This is the lower vessel of a stovetop coffee maker, 100,000 a year: it holds 150 ml of water on a hob or over a gas ring with a 70 mm opening, is gripped with a wet hand, and must stand 6 bar. Measured down from its rim, it takes a funnel (rim 55 mm across and 0.8 mm thick, lying flush; body 52 mm; tube ending at 60 mm) and an upper vessel with an M62 × 2 female thread from 0.7 to 7 mm and a 66.5 mm skirt, bored 62.6 mm below the thread, that ends at 9.5 mm and must not touch; a flat rubber ring, 50 to 63.5 mm, presses on both rims. A safety valve with an M7 × 0.75 shank 5.2 mm long, a 9 mm hexagon and a 6.5 × 1 mm O-ring enters from the side, its inlet above the water and clear of the funnel.

The water room is about 75 mm across at the floor but the mouth only 52.6 mm, so no steel core could be drawn out. I cast the boiler in A356 in a gravity die round a sand core, then turn the neck and base.

The height follows from the funnel: 60 mm of tube, 7 mm of gap for the water and a 4 mm floor make 71 mm. The ten flats give grip, and the base, 82 mm across them, bridges the gas ring. At 6 bar the 3 mm facets bend to about 24 MPa and the floor to 0.75 × 0.6 × (37.3/4)² = 39 MPa, against roughly 100 MPa yield as cast.

The mouth has a 55.3 mm recess, 0.8 mm deep, inside a 1.9 mm sealing land. The shoulder starts 10.3 mm down and slopes away, about 1.1 mm clear of the skirt. A pad thickens the wall to 5.2 mm under the valve's hexagon, 48 mm above the base. Its gland, 0.78 mm deep, squeezes the O-ring by 22%.

The model, in CadQuery:

```python
"""Boiler: origin in the middle of its base, z upward; the rim is at z = BOILER_H."""

from math import cos, pi, radians, tan
import cadquery as cq

SIDES = 10
FLAT = cos(pi / SIDES)  # radius to a facet over radius to a corner
EDGE_R = 1.5
BREAK = 0.2
TURNED_CONE = 4  # width of the cone that cuts the facets' corners at the shoulder
THREAD_D = 62
THREAD_PLAY = 0.3
THREAD_LEAD = 0.8
BASE_R, WAIST_R, BASE_EDGE_R = 43, 33.3, 1  # radii to the corners
SHOULDER_R, SHOULDER_Z, SHOULDER_ANGLE = 30.8, 60.7, 58
BOILER_H, BOILER_WALL, BOILER_FLOOR, ROOM_R = 71, 3, 4, 3
NECK_Z, NECK_BORE, REBATE_D, RELIEF_D, RELIEF_W = 68, 52.6, 55.3, 59, 3
CORED_D, CORED_Z = 54.2, 60.5  # under its bore the neck is cored wider, so that it casts sound
SPIGOT_D, SPIGOT_H = 59.1, 1  # the sealing rim stands plain above the thread and inside its root
VALVE_Z = 48
VALVE_PAD_D, VALVE_PAD_X, VALVE_PAD_DRAFT, SPOT_D, SPOT_DEPTH = 10, 28, 30, 11, 0.5
SHEET = 0.8
SHANK_D = 7
GLAND_D = 8.5
GLAND_DEPTH = 0.78
NECK_D = THREAD_D - THREAD_PLAY
BOILER_SLOPE = (BASE_R - WAIST_R) / SHOULDER_Z
VALVE_FACE = cq.Plane(origin=((BASE_R - BOILER_SLOPE * VALVE_Z) * FLAT, 0, VALVE_Z), xDir=(0, 1, 0), normal=(1, 0, BOILER_SLOPE * FLAT))
VALVE_WALL = (VALVE_FACE.origin.x - VALVE_PAD_X) / VALVE_FACE.zDir.x


def slope(angle):
    return tan(radians(angle))


def turned(points):
    """A solid of revolution about z through (r, z)."""
    return cq.Workplane("XZ").polyline(points).close().revolve(360, (0, 0, 0), (0, 1, 0))


def faceted(z0, r0, z1, r1, edge_r=EDGE_R):
    """A ten-sided taper with softened edges."""
    return (
        cq.Workplane("XY", origin=(0, 0, z0))
        .polygon(SIDES, 2 * r0)
        .workplane(offset=z1 - z0)
        .polygon(SIDES, 2 * r1)
        .loft(ruled=True)
        .rotate((0, 0, 0), (0, 0, 1), 180 / SIDES)
        .edges(">>Z[1]")
        .fillet(edge_r)
    )


def boiler_body():
    """The faceted outside, up to the shoulder."""
    return faceted(0, BASE_R, SHOULDER_Z, WAIST_R).faces("<Z").edges().fillet(BASE_EDGE_R)


def boiler_room():
    """The water space, with the pad that the valve screws into."""
    foot_r = BASE_R - BOILER_WALL / FLAT
    room = (
        faceted(BOILER_FLOOR, foot_r - BOILER_SLOPE * BOILER_FLOOR, NECK_Z, foot_r - BOILER_SLOPE * NECK_Z, 2 * ROOM_R)
        .faces("<Z")
        .edges()
        .fillet(ROOM_R)
    )
    core = turned([(0, 0), (BASE_R, 0), (BASE_R, CORED_Z - (BASE_R - CORED_D / 2) * slope(SHOULDER_ANGLE)), (CORED_D / 2, CORED_Z),
                   (CORED_D / 2, NECK_Z - 1), (NECK_BORE / 2, NECK_Z), (0, BOILER_H)])
    pad = (
        cq.Workplane("YZ", origin=(VALVE_PAD_X, 0, VALVE_Z - VALVE_WALL * VALVE_FACE.zDir.z))
        .circle(VALVE_PAD_D / 2)
        .extrude(VALVE_WALL, taper=-VALVE_PAD_DRAFT)
    )
    return room.intersect(core).cut(pad)


BOILER_SHOULDER = (SHOULDER_R + TURNED_CONE, SHOULDER_Z - TURNED_CONE * slope(SHOULDER_ANGLE))
NECK_OUTSIDE = [(SPIGOT_D / 2 - BREAK, BOILER_H), (SPIGOT_D / 2, BOILER_H - BREAK), (SPIGOT_D / 2, BOILER_H - SPIGOT_H),
                (NECK_D / 2, BOILER_H - SPIGOT_H - THREAD_LEAD), (NECK_D / 2, SHOULDER_Z + RELIEF_W),
                (RELIEF_D / 2, SHOULDER_Z + RELIEF_W), (RELIEF_D / 2, SHOULDER_Z)]
NECK_INSIDE = [(REBATE_D / 2 + BREAK, BOILER_H), (REBATE_D / 2, BOILER_H - BREAK), (REBATE_D / 2, BOILER_H - SHEET),
               (NECK_BORE / 2 + BREAK, BOILER_H - SHEET), (NECK_BORE / 2, BOILER_H - SHEET - BREAK)]

boiler = (
    boiler_body()
    .cut(turned([(SHOULDER_R, SHOULDER_Z), BOILER_SHOULDER, (BOILER_SHOULDER[0], SHOULDER_Z)]))
    .union(turned([(0, BOILER_H), *NECK_OUTSIDE, (0, SHOULDER_Z)]))
    .cut(boiler_room())
    .cut(turned([(0, BOILER_H), *NECK_INSIDE, (NECK_BORE / 2, NECK_Z), (0, NECK_Z)]))
)
for diameter, depth in ((SHANK_D, VALVE_WALL + 1), (SPOT_D, SPOT_DEPTH), (GLAND_D, SPOT_DEPTH + GLAND_DEPTH)):
    boiler = boiler.cut(cq.Workplane(VALVE_FACE).circle(diameter / 2).extrude(depth, both=True))

result = boiler
```
